- Links a sliding actuator behind the calf to the heel of an exoskeleton. Each foot has two, so 200 are needed a year.
- Datum: the upper pin's centre; heights run along the shin, which leans 18° forward over a flat foot, and "ahead" is square to it.
- Upper joint: a 5 mm hardened pin running fore and aft, fixed in this part. It turns in a bronze fork with a gap of 12.2 mm along the pin and 9.5 mm of room above it. The fork itself swings fore and aft on a crosswise pin, 16 mm above this one.
- Lower joint: a spherical bearing, 19 mm outside and 7 mm wide, 76.3 mm ahead, 126 mm below and 8 mm further from the foot's middle; in the rod's own plane, which leans with it, that is 126.3 mm below. It sits in a clevis with a 22 mm gap and a floor 19 mm under its centre.
- Obstacle: the ankle yoke's rear corner, 65 mm ahead and 81 mm below. It shifts as the foot pitches and rolls.
- Load: 1.9 kN push or pull, where the actuator's brake slips.
- Exposed indoors.

The rod sees push and pull with every step, so I choose 7075-T6. A flat shape, 10 mm thick, is milled from plate, and the same piece serves both sides of both feet.

It bows rearward by about 12 mm from the straight line between the joints. In the datum position its front edge passes the yoke's corner with about 15 mm to spare, which leaves room for the foot's movement.

The bow adds bending, and so does the fork: the rod can't swing fore and aft on its own pin, so the load line runs from the fork's crosswise pin to the lower joint. About 17 mm below the datum, where the rod is 12 mm wide, that line is 13.6 mm off centre, so 1.9 kN gives about 108 MPa in bending and 16 MPa direct. That is some 124 MPa, a quarter of this alloy's yield, and under the 160 MPa or so that it bears, when smooth, through 500 million reversals. Lower down the rod widens to 17 mm, as the offset grows.

The weak spot is the pin's hole, which leaves 5 mm of the thickness. There the line is 7.6 mm off centre, so 1.9 kN gives about 120 MPa in bending and 28 MPa direct. That is some 150 MPa, under a third of yield, so the rod holds when the brake slips. But the hole's edge more than doubles it, well past those 160 MPa: if such a load came with every step, the rod would crack there in time. Steps should load it less, but that is unproven. A rod must first be pulsed at the force of a step for a life of steps; if it cracks, the upper end must be thicker than 10 mm, for which the fork is open at both sides.

The upper end is 12 mm wide for the fork, with a press hole for the pin. The lower eye is 27 mm across, a 4 mm wall round the pressed-in bearing, and turns clear of the clevis floor.

CAD program (build123d, mm):

```python
"""Ankle rod. Bowed to pass behind the yoke."""

import math
from build123d import *

ANKLE_HEIGHT = 160
ANKLE_ANGLE = 18
FOOT_Y = 115
SHIN = Pos(0, 0, ANKLE_HEIGHT) * Rot(0, ANKLE_ANGLE, 0)
CALF = SHIN * Pos(0, FOOT_Y, 0)
FOOT = Pos(0, FOOT_Y, 0)
CARDAN = (-120, 46, 50)
CARDAN_DROP = 16
HEEL_PIN = (-70, 54, 86)
ROD_THICK = 10
ROD_EYE_D = 19
ADD = Mode.ADD
CUT = Mode.SUBTRACT
UNIT = {"x": Vector(1, 0, 0), "y": Vector(0, 1, 0), "z": Vector(0, 0, 1)}
CENTRE = [(0, 0)]


def spot(axis, point, level):
    """A point of a sketch that lies square to the axis: (y, z) across x, (x, z) across y, (x, y) across z."""
    a, b = point[:2]
    return Vector({"x": (level, a, b), "y": (a, level, b), "z": (a, b, level)}[axis])


def outline(axis, corners, level):
    """A face through corners (a, b) or (a, b, radius)."""
    points, ends = [spot(axis, c, level) for c in corners], []
    for k, corner in enumerate(corners):
        here, radius = points[k], corner[2] if len(corner) > 2 else 0
        back, ahead = (points[k - 1] - here).normalized(), (points[(k + 1) % len(points)] - here).normalized()
        half = math.radians(back.get_angle(ahead)) / 2
        reach = radius / math.tan(half)
        ends.append((here + back * reach, here + (back + ahead).normalized() * (radius / math.sin(half) - radius), here + ahead * reach) if radius else (here,))
    edges = []
    for this, following in zip(ends, ends[1:] + ends[:1]):
        edges += [Edge.make_three_point_arc(*this)] if len(this) == 3 else []
        edges += [Edge.make_line(this[-1], following[0])] if (following[0] - this[-1]).length > 1e-5 else []
    return Face(Wire(edges))


def circle(axis, centre, d, level):
    return Face(Wire.make_circle(d / 2, Plane(spot(axis, centre, level), z_dir=UNIT[axis])))


def blend(axis, rounds, corners, radius, lo, hi, mode=ADD):
    """Discs (a, b, d) joined to an outline, with the inside corners between them rounded for the cutter."""
    faces = [outline(axis, corners, lo), *[circle(axis, r, r[2], lo) for r in rounds]]
    faces = [f if f.normal_at().dot(UNIT[axis]) > 0 else -f for f in faces]
    face = faces[0].fuse(*faces[1:]).clean().faces()[0]
    inside = []
    for vertex in face.vertices():
        ways = [e.tangent_at(0) if (e @ 0 - Vector(vertex)).length < 1e-4 else -e.tangent_at(1) for e in face.edges() if vertex in e.vertices()]
        if len(ways) == 2 and ways[0].get_angle(ways[1]) < 175 and not face.is_inside(Vector(vertex) + (ways[0] + ways[1]).normalized() * 0.3):
            inside.append(vertex)
    extrude(face.fillet_2d(radius, inside) if inside else face, hi - lo, dir=UNIT[axis], mode=mode)


def section(steps):
    """Half the section of a round piece from (diameter, z) or (diameter, z, chamfer)."""
    points, corners = [Vector(s[0] / 2, s[1]) for s in steps], []
    for k, step in enumerate(steps):
        beside = (points[k - 1], points[(k + 1) % len(points)]) if len(step) > 2 else ()
        corners += [points[k] + (other - points[k]).normalized() * step[2] for other in beside] or [points[k]]
    return [(p.X, p.Y) for p in corners]


def holes(axis, centres, level, way, steps):
    """Holes that enter at a level and run one way along the axis; steps are (diameter, depth) down the wall."""
    tool = Solid.revolve(outline("y", section([(0, 0), *steps, (0, steps[-1][1])]), 0), 360, Axis.Z)
    add([tool.moved(Plane(spot(axis, c, level), z_dir=UNIT[axis] * way).location) for c in centres], mode=CUT)


def plain(d, depth):
    return [(d, 0), (d, depth)]


HEEL_IN_CALF = (CALF.inverse() * FOOT * Pos(HEEL_PIN)).position
ROD_REACH = HEEL_IN_CALF - Vector(CARDAN) + Vector(0, 0, CARDAN_DROP)
ROD_EYE = (ROD_REACH.X, -math.hypot(ROD_REACH.Y, ROD_REACH.Z))

x, z = ROD_EYE
with BuildPart() as part:
    blend("y", [(x, z, ROD_EYE_D + 8)], [(-6, 6), (-6, -14, 50), (28, -90, 110), (x - 6, z - 6), (x + 6, z + 6), (43, -80, 90), (6, -12, 30), (6, 6)], 8, -ROD_THICK / 2, ROD_THICK / 2)
    holes("y", [ROD_EYE], ROD_THICK / 2, -1, plain(ROD_EYE_D - 0.03, ROD_THICK))
    holes("x", CENTRE, 6, -1, plain(4.97, 12))

result = part.part
```
